We need the part that shuts the blind end of a 25 mm air cylinder and feeds air to the back of the piston. Measure from the cylinder's rear face, z = 0, toward the piston.

The barrel's end sits at z = 16. It is rolled inward at z = 18.7, 0.8 mm deep on a 2.5 mm radius, and sealed by a 22.5 × 1.5 O-ring. A 3 mm thick bumper has its back at z = 27; it has a 17.2 mm bore with a 1 mm lip of 16 mm bore at the back. The piston stops at z = 30, or up to 1 mm nearer when the bumper gives. Its screw head, 8.5 mm across, stands out 1.5 mm.

An R1/8 taper fitting enters from the side and needs 7.4 mm of full thread. Stay within 37 mm diameter. Proof pressure is 1.5 MPa, which pushes the cover off with 736 N. It is wiped down wet and must be light. Yearly need: 50,000.

Light, wet-proof and round points to 6061-T6, turned from bar and clear anodised. The body is 30 mm across and 16 mm long. The port sits at its middle, where the 12 mm countersink leaves 2 mm to each end.

One 12 mm blind pocket does two jobs: it leads the air to the piston and clears the screw head, which can reach z = 27.5. The port is drilled and tapped straight into it, which gives 7.9 mm of full thread. The pocket's drill point stops 2.4 mm from the rear face. Even taken as a flat plate of that thickness, the floor sees only about 7 MPa at proof.

The 24.94 mm spigot has a round groove that the barrel's end is rolled into. That groove's wall takes the 736 N on about 58 mm², or 13 MPa. The O-ring's groove is 22.6 mm across, for 20% squeeze. A 17 mm boss with a 16 mm neck holds the bumper's lip.

CAD program (FreeCAD, mm):

```python
"""Rear cover."""

import math

import FreeCAD as App
import Part
from FreeCAD import Vector

BORE = 25
LEAD = 0.3  # lead-in of bores and seats
DRILL_POINT = 118
COVER_D = 30
COVER_LENGTH = 16
COVER_EDGE = 0.4
SPIGOT_D = BORE - 0.06
SPIGOT_LENGTH = 13
SPIGOT_LEAD = 0.5
SPIGOT_END = COVER_LENGTH + SPIGOT_LENGTH
RING_GROOVE_D, RING_GROOVE_WIDTH = 22.6, 2
RING_GROOVE_Z = COVER_LENGTH + 6.5
BOSS_D, BOSS_LENGTH = 17, 2  # carries the bumper
BOSS_NECK_D, BOSS_NECK_WIDTH = 16, 1.1
BUMPER_SEAT = SPIGOT_END - BOSS_LENGTH
PORT_D = 9.728
PORT_Z = COVER_LENGTH / 2
PORT_SINK_D = 12
PORT_DRILL = 8.6  # minor diameter of Rp1/8: 8.495 to 8.637
PORT_DEPTH, PORT_THREAD_DEPTH = 15, 13.5  # from the crown
POCKET_D, POCKET_Z = 12, 6  # leads the air to the piston and clears its screw
ROLL_Z = 2.7
ROLL_DEPTH = 0.8
ROLL_SEAT_RADIUS = 2.5  # the half-round groove in the spigot
ROLL_CENTRE = BORE / 2 - ROLL_DEPTH + ROLL_SEAT_RADIUS

AXIS_Z = Vector(0, 0, 1)


def outline(points):
    """A half section through (diameter, z) points, on the XZ plane."""
    corners = [Vector(d / 2, 0, z) for d, z in points]
    return Part.Face(Part.makePolygon(corners + corners[:1]))


def band(inner_d, outer_d, z, width):
    """The half section of a plain ring or groove, from z upward."""
    return outline([(inner_d, z), (outer_d, z), (outer_d, z + width), (inner_d, z + width)])


def turned(section):
    """A half section turned fully about the Z axis."""
    return section.revolve(Vector(0, 0, 0), AXIS_Z, 360)


def point_length(d):
    """How far a twist drill's point runs ahead of its full diameter."""
    return d / 2 / math.tan(math.radians(DRILL_POINT / 2))


def cover_profile():
    """The outside of a cover, from the end of its boss to its outer end."""
    return [
        (BOSS_D - 2 * LEAD, SPIGOT_END),
        (BOSS_D, SPIGOT_END - LEAD),
        (BOSS_D, BUMPER_SEAT),
        (SPIGOT_D - SPIGOT_LEAD, BUMPER_SEAT),
        (SPIGOT_D, BUMPER_SEAT - SPIGOT_LEAD),
        (SPIGOT_D, COVER_LENGTH),
        (COVER_D - 2 * COVER_EDGE, COVER_LENGTH),
        (COVER_D, COVER_LENGTH - COVER_EDGE),
        (COVER_D, COVER_EDGE),
        (COVER_D - 2 * COVER_EDGE, 0),
    ]


def cover_body():
    """The cover before its pocket: body, spigot with its three grooves, and port."""
    body = turned(outline([(0, SPIGOT_END), *cover_profile(), (0, 0)]))
    body = body.cut(Part.makeTorus(ROLL_CENTRE, ROLL_SEAT_RADIUS, Vector(0, 0, COVER_LENGTH + ROLL_Z)))
    body = body.cut(turned(band(RING_GROOVE_D, COVER_D, RING_GROOVE_Z, RING_GROOVE_WIDTH)))
    body = body.cut(turned(band(BOSS_NECK_D, COVER_D, BUMPER_SEAT, BOSS_NECK_WIDTH)))

    over = 1  # the port's tools start this far outside the crown
    start = Vector(COVER_D / 2 + over, 0, PORT_Z)
    inward = Vector(-1, 0, 0)
    sink = PORT_SINK_D / 2 + over  # 90 degree countersink: as deep as its radius
    body = body.cut(Part.makeCone(sink, 0, sink, start, inward))
    body = body.cut(Part.makeCylinder(PORT_D / 2, PORT_THREAD_DEPTH + over, start, inward))
    body = body.cut(Part.makeCylinder(PORT_DRILL / 2, PORT_DEPTH + over, start, inward))
    return body


pocket = [
    (0, SPIGOT_END),
    (POCKET_D + 2 * LEAD, SPIGOT_END),
    (POCKET_D, SPIGOT_END - LEAD),
    (POCKET_D, POCKET_Z),
    (0, POCKET_Z - point_length(POCKET_D)),
]
cover = cover_body().cut(turned(outline(pocket)))

result = cover.removeSplitter()
Part.show(result)
```
